When a robot's battery is pushed in from behind, its plug must find a socket that stands still. Design the socket's support, 400 a year. Heights are from the floor, x to the robot's right, y backwards. The socket's body is 20 wide and 28 high, centred at x = 96, height 158; it passes through the support, and its flange rests on a face at y = 54, held by two M3 screws 19 above and below its centre. To the left stands a column with a steel side plate, whose outer face is at x = 67. Two M6 screws already go through that plate into the column, at y = 8 and 40, height 170, and may be shared. The battery stops against the chassis, so the socket feels only plug friction; allow 100 N. Its contacts float by 1.5 mm.

Two faces at right angles, one on the column's side and one towards the battery, make this a simple angle. I cut it from 3 mm mild steel and fold it once. Sharing the two M6 screws saves extra holes in the column.

The angle is 52 mm high, which leaves room for the M3 screws above and below the socket. The window is 20.6 × 28.6 mm, 0.3 mm clear all round. The M3 threads are tapped straight into the sheet, six turns deep, so nobody has to hold nuts behind it.

With 100 N on the socket, 26 mm out from the side leg, the bend sees 2.6 N m and about 33 MPa. The sheet is stiff enough that the socket's float is kept for the battery's own scatter.

One M6 hole ends only about 5 mm from the bend, and folding would pull it oval. All round holes are therefore drilled in a jig after the fold; only outline and window are cut flat. Zinc plating finishes it.

The part in OpenSCAD (millimetres):

```openscad
// Dock bracket. Here x runs to the robot's left, so the brief's x = 96 is -96.

$fn = 96;

CLEAR_M6 = 6.6;
DOCK = [-96, 158];
DOCK_BODY = [20, 28];
DOCK_Y = 54;
DOCK_HEIGHT = 52;
DOCK_SCREWS = [-19, 19];
DOCK_THREAD = 3;
COLUMN_X = 64;
GUSSET_SHEET = 3;
GUSSET_BOLTS = [[8, 170], [40, 170]];  // the upper screws
FOLD_RADIUS = GUSSET_SHEET;  // inside the bend
WINDOW_GAP = 0.6;
WINDOW_RADIUS = 1;
eps = 1;

function arc(middle, radius, from, to, steps = 24) =
    [for (i = [0 : steps])
        let (a = from + (to - from) * i / steps)
        middle + radius * [cos(a), sin(a)]];

// It shares the upper screws of the column's side plate (the gusset), and turns its face to the battery.
module dock_fold() {
    outer_x = -COLUMN_X - GUSSET_SHEET;
    inner_x = outer_x - GUSSET_SHEET;
    start_y = GUSSET_BOLTS[0][0] - 10;
    end_x = DOCK[0] - DOCK_BODY[0];
    outer_radius = FOLD_RADIUS + GUSSET_SHEET;
    bend = [outer_x - outer_radius, DOCK_Y - outer_radius];

    translate([0, 0, DOCK[1] - DOCK_HEIGHT / 2])
        linear_extrude(DOCK_HEIGHT)
            polygon(concat(
                [[outer_x, start_y]],
                arc(bend, outer_radius, 0, 90),
                [[end_x, DOCK_Y], [end_x, DOCK_Y - GUSSET_SHEET]],
                arc(bend, FOLD_RADIUS, 90, 0),
                [[inner_x, start_y]]
            ));
}

module dock_window() {
    translate([DOCK[0], DOCK_Y + eps, DOCK[1]])
        rotate([90, 0, 0])
            linear_extrude(GUSSET_SHEET + 2 * eps)
                offset(r = WINDOW_RADIUS)
                    square([for (s = DOCK_BODY) s + WINDOW_GAP - 2 * WINDOW_RADIUS], center = true);
}

module dock_holes() {
    for (p = GUSSET_BOLTS)
        translate([-COLUMN_X - 2 * GUSSET_SHEET - eps, p[0], p[1]])
            rotate([0, 90, 0])
                cylinder(d = CLEAR_M6, h = GUSSET_SHEET + 2 * eps);

    for (z = DOCK_SCREWS)
        translate([DOCK[0], DOCK_Y + eps, DOCK[1] + z])
            rotate([90, 0, 0])
                cylinder(d = DOCK_THREAD, h = GUSSET_SHEET + 2 * eps);
}

difference() {
    dock_fold();
    dock_window();
    dock_holes();
}
```
